A robot's hand bends at the wrist about a servo's axis. This piece reaches round the servo and carries the hand.

Datum: where the wrist's axis crosses the forearm's; x along the wrist's axis, y across, z up, in mm.

- Horn and opposite idler, 22 in diameter: faces at x 24.75 and, with its shim, x −24.75. Each has four M2.5 threads on a 16 circle at 45 degrees.
- The servo's case reaches 12 below the axis and 14 to each side. The plates that hold it, out to x ±19.75, reach 22 to each side and end 9 above the axis. Case and plates stay still while the hand swings 85 degrees one way and 60 the other.
- Hand: flat top at z −28, with M2.5 threads at x ±10, y ±16.
- A flat lead with a 4 × 12 plug passes down the middle, and on through a like slot in the hand's 2 mm top. A split rubber grommet, for a slot of 14.5 × 5.5 and 4 mm of sheet, then lines both.
- Torque 2.5 N m peak, at the horn only.
- Two in each robot, 40 a year.

The hand hangs from both ends of the axis, so the piece is a U: a flat foot on the hand and a leg up to each side. It is 2 mm 5052-H32 aluminium, laser-cut, folded and powder-coated.

The legs' inner faces stand 49.5 mm apart, the distance over horn, idler and shim. The foot's upper face lies 26 mm below the axis. The servo's corner sweeps sqrt(12² + 14²) = 18.4 mm, so it clears the foot by more than 7 mm. The plates that hold the servo come nearer: at 85 degrees their lower corner reaches 22 × sin 85° − 9 × cos 85° = 21.1 mm toward the foot, which leaves 4.9 mm.

Peak torque enters one leg by four screws, 8 mm from the axis: 2.5/(4 × 0.008) = 78 N each. That is modest for M2.5, so I add no dowels.

The legs are 52 mm wide at the foot and taper to 24 mm at the top, 12 mm above the axis, just round the edge of the 22 mm horn. Four holes hold the hand. Between them a slot of 14.5 × 5.5 mm passes the lead with its plug on, then takes the grommet that keeps the lead off the cut edge.

CAD program (build123d, mm):

```python
"""Servo clevis."""

from itertools import combinations
from math import cos, radians, sin, tan
from typing import NamedTuple
from build123d import *

SKIN = 1.5
FRAME = 2
PLATE = 3
BEND_RADIUS = {SKIN: 1.5, FRAME: 2, PLATE: 4}
REACH = 3.5
CLEAR = {2: 2.4, 2.5: 2.9, 3: 3.4, 4: 4.5, 5: 5.5, 6: 6.5, 8: 8.5, 12: 12.3, 16: 16.3, 20: 20.5}
SHIM = 0.5  # a fork is so much wider than what slides into it; a shim, picked to suit, then fills the gap
CLEVIS_FOOT = -28
CLEVIS_HALF = 26
GROMMETS = {"Chest": (6, 14, SKIN), "Arm": (11, 16, FRAME), "Wrist": (6, 14, FRAME), "Palm": (3, 5.5, 2 * FRAME), "Wall": (5, 12, PLATE), "Head": (12, 20, PLATE), "Deck": (39, 44, FRAME), "Camera": (15, 19, FRAME)}
PALM_SLOT = 9  # the palm's is drawn out by so much, for a flat lead 2.5 x 8 and its plug 4 x 12
AXES = {"X": Vector(1, 0, 0), "Y": Vector(0, 1, 0), "Z": Vector(0, 0, 1)}


class Facet(NamedTuple):
    """A flat of a folded piece: its outer face, out to the sharp corners. The metal lies behind the plane."""
    plane: Plane
    corners: list
    radii: tuple = ()


class Seam(NamedTuple):
    """A row of screws: each spot lies under a head and points out; grip is the sheet between head and press nut."""
    spots: list
    grip: float
    size: float = 3


def way(name):
    return AXES[name[1]] * (1 if name[0] == "+" else -1)


def point(name, at, u, v):
    """The point of a face square to an axis; u and v are the other two axes, in the order x, y, z."""
    return Vector({"X": (at, u, v), "Y": (u, at, v), "Z": (u, v, at)}[name[1]])


def level(name, at):
    return Plane(point(name, at, 0, 0), x_dir=point(name, 0, 1, 0), z_dir=way(name))


def wall(name, at, outline):
    """A flat square to an axis, from corners (u, v) or (u, v, radius)."""
    return Facet(level(name, at), [point(name, at, *c[:2]) for c in outline], tuple(c[2] if len(c) > 2 else 0 for c in outline))


def whole(half, axis=0):
    """An outline from its half, mirrored in its first or second coordinate."""
    return [*half, *[tuple(-v if k == axis else v for k, v in enumerate(c)) for c in half[::-1] if c[axis]]]


def sides_of(facet):
    """Each edge of a flat, with the direction that leads from it into the flat."""
    edges = list(zip(facet.corners, [*facet.corners[1:], facet.corners[0]]))
    normal = sum((a.cross(b) for a, b in edges), Vector()).normalized()
    return [(a, b, normal.cross(b - a).normalized()) for a, b in edges]


def box_outline(u, v, radii=(0, 0, 0, 0)):
    return [(*c, r) for c, r in zip(((u[0], v[0]), (u[1], v[0]), (u[1], v[1]), (u[0], v[1])), radii)]


def spots(name, at, places):
    return [Location(Plane(point(name, at, u, v), x_dir=point(name, 0, 1, 0), z_dir=way(name))) for u, v in places]


def around(place, points, z=0):
    return [place * Pos(x, y, z) for x, y in points]


def circle_of(d, count=4, first=45):
    return [(d / 2 * cos(radians(first + 360 * k / count)), d / 2 * sin(radians(first + 360 * k / count))) for k in range(count)]


def grid(dx, dy):
    return [(i * dx / 2, j * dy / 2) for i in (-1, 1) for j in (-1, 1)]


def shared_edge(parent, child):
    for a, b, into_child in sides_of(child):
        along = (b - a).normalized()
        for c, d, into_parent in sides_of(parent):
            lo, hi = sorted((p - a).dot(along) for p in (c, d))
            if max((p - a).cross(along).length for p in (c, d)) < 1e-4 and min(hi, (b - a).length) - max(lo, 0) > 3:
                return a, along, ((lo, hi), (0, (b - a).length)), (into_parent, into_child)


def folded(t, *facets):
    """Sheet of thickness t behind the flats. Each is bent from the first earlier one whose edge it shares, with reliefs where a bend ends in the blank."""
    radius, bends, flats = BEND_RADIUS.get(t), [], []
    for k, child in enumerate(facets[1:], 1):
        j, (origin, along, edges, into) = next((j, e) for j in range(k) if (e := shared_edge(facets[j], child)))
        normal = facets[j].plane.z_dir
        angle, skin = normal.get_angle(child.plane.z_dir), radius + t if into[1].dot(normal) < 0 else -radius
        back, span = abs(skin) * tan(radians(angle) / 2), [max(e[0] for e in edges), min(e[1] for e in edges)]
        bends.append(dict(flats=(j, k), origin=origin, along=along, edges=edges, into=into, angle=angle, back=back, span=span,
                          ends=[origin + along * s for s in span], axis=Axis(origin + into[0] * back - normal * skin, normal.cross(child.plane.z_dir))))
    corners = [(p, 1.45 * max(a["back"], b["back"]) + t) for a, b in combinations(bends, 2) for p in a["ends"] for q in b["ends"] if (p - q).length < 2 * t]
    for k, facet in enumerate(facets):
        flat = lambda p: tuple(facet.plane.to_local_coords(p))[:2]
        own = [(b, b["flats"].index(k)) for b in bends if k in b["flats"]]
        with BuildSketch() as sketch:
            outline(facet, flat)
            for b, side in own:
                at = lambda s, depth: flat(b["origin"] + b["along"] * s + b["into"][side] * depth)
                runs_on = [abs(b["edges"][side][e] - b["span"][e]) > 2.5 * t for e in (0, 1)]
                s0, s1 = (b["span"][e] + (2 * e - 1) * (0 if runs_on[e] else 2.5 * t + 2 * b["back"]) for e in (0, 1))
                shape([at(s0, -t), at(s1, -t), at(s1, b["back"]), at(s0, b["back"])], Mode.SUBTRACT)
                for s in [s for s, cut in zip((s0 - t / 2, s1 + t / 2), runs_on) if cut]:
                    SlotCenterPoint(at(s, b["back"] / 2), at(s, b["back"] + t / 2), t, mode=Mode.SUBTRACT)
            for p, relief in corners:
                if abs(facet.plane.to_local_coords(p).Z) < 1e-3 and any((p - q).length < 2 * t for b, _ in own for q in b["ends"]):
                    with Locations(flat(p)):
                        Circle(relief, mode=Mode.SUBTRACT)
        flats.append(facet.plane.location * max(sketch.faces(), key=lambda f: f.area))
        for b, side in own:
            root = b["origin"] + b["into"][side] * b["back"]
            ends = [(Vector(v) - root).dot(b["along"]) for v in flats[-1].vertices() if (Vector(v) - root).cross(b["along"]).length < 1e-4]
            b["span"] = [max(b["span"][0], min(ends)), min(b["span"][1], max(ends))]
    with BuildPart(mode=Mode.PRIVATE) as blank:
        for facet, flat in zip(facets, flats):
            extrude(flat, amount=t, dir=-facet.plane.z_dir)
        for b in bends:
            p, q = (b["origin"] + b["along"] * s + b["into"][0] * b["back"] for s in b["span"])
            deep = facets[b["flats"][0]].plane.z_dir * t
            revolve(Face(Wire.make_polygon([p, q, q - deep, p - deep])), b["axis"], b["angle"])
    add(blank.part)


def shape(points, mode=Mode.ADD):
    turning = sum(a[0] * b[1] - a[1] * b[0] for a, b in zip(points, [*points[1:], points[0]]))
    return Polygon(*(points if turning > 0 else points[::-1]), align=None, mode=mode)


def outline(facet, flat):
    """The flat's outline with its rounded corners."""
    face = Face(Wire.make_polygon([flat(c) for c in facet.corners]))
    for corner, radius in zip(facet.corners, facet.radii):
        if radius:
            face = face.fillet_2d(radius, [face.vertices().sort_by_distance((*flat(corner), 0))[0]])
    add(face if face.normal_at().Z > 0 else -face)


def holes(places, d, depth=REACH):
    with Locations(*places):
        Hole(d / 2, depth)


def screw_holes(*seams):
    for seam in seams:
        holes(seam.spots, CLEAR[seam.size], seam.grip + 0.5)


def slots(places, length, width):
    with BuildSketch(*[p * Pos(0, 0, 1) for p in places]) as sketch:
        SlotOverall(length, width)
    extrude(sketch.sketch, amount=-1 - REACH, mode=Mode.SUBTRACT)


class Servo(NamedTuple):
    length: float
    width: float
    thick: float
    nose: float  # from the axis to the near end
    holes: list  # tapped in both faces
    screw: float = 2.5
    horn: tuple = (22, 7)
    bolts: list = circle_of(16)


SHOULDER_SERVO = Servo(61, 40, 40, 13, [(x, y) for x in (-17, -41) for y in (-17, 17)])
ARM_SERVO = SHOULDER_SERVO._replace(length=65, thick=46)
WRIST_SERVO = Servo(41, 28, 35, 12, [(x, y) for x in (-13, -25) for y in (-10.5, 10.5)])
HORN_D, HORN_H = ARM_SERVO.horn


def horn_cuts(places, servo=ARM_SERVO):
    holes([p for at in places for p in around(at, servo.bolts)], CLEAR[servo.screw])


CASE_X = (WRIST_SERVO.thick + SHIM) / 2
HORN_X = CASE_X + HORN_H
PALM_LEAD = Pos(0, 0, CLEVIS_FOOT + FRAME)
PALM_SEAM = Seam(around(PALM_LEAD, grid(20, 32)), 2 * FRAME, 2.5)


def clevis():
    leg, x = whole([(CLEVIS_HALF, CLEVIS_FOOT), (CLEVIS_HALF, -10, 6), (12, 12, 8)]), HORN_X + FRAME
    folded(FRAME, wall("-Z", CLEVIS_FOOT, box_outline((-x, x), (-CLEVIS_HALF, CLEVIS_HALF))), wall("+X", x, leg), wall("-X", -x, leg))
    horn_cuts([*spots("+X", x, [(0, 0)]), *spots("-X", -x, [(0, 0)])])


def palm_slot(place):
    slots([place], PALM_SLOT + GROMMETS["Palm"][1], GROMMETS["Palm"][1])


with BuildPart() as fork:
    clevis()
    palm_slot(PALM_LEAD)
    screw_holes(PALM_SEAM)

result = fork.part
```
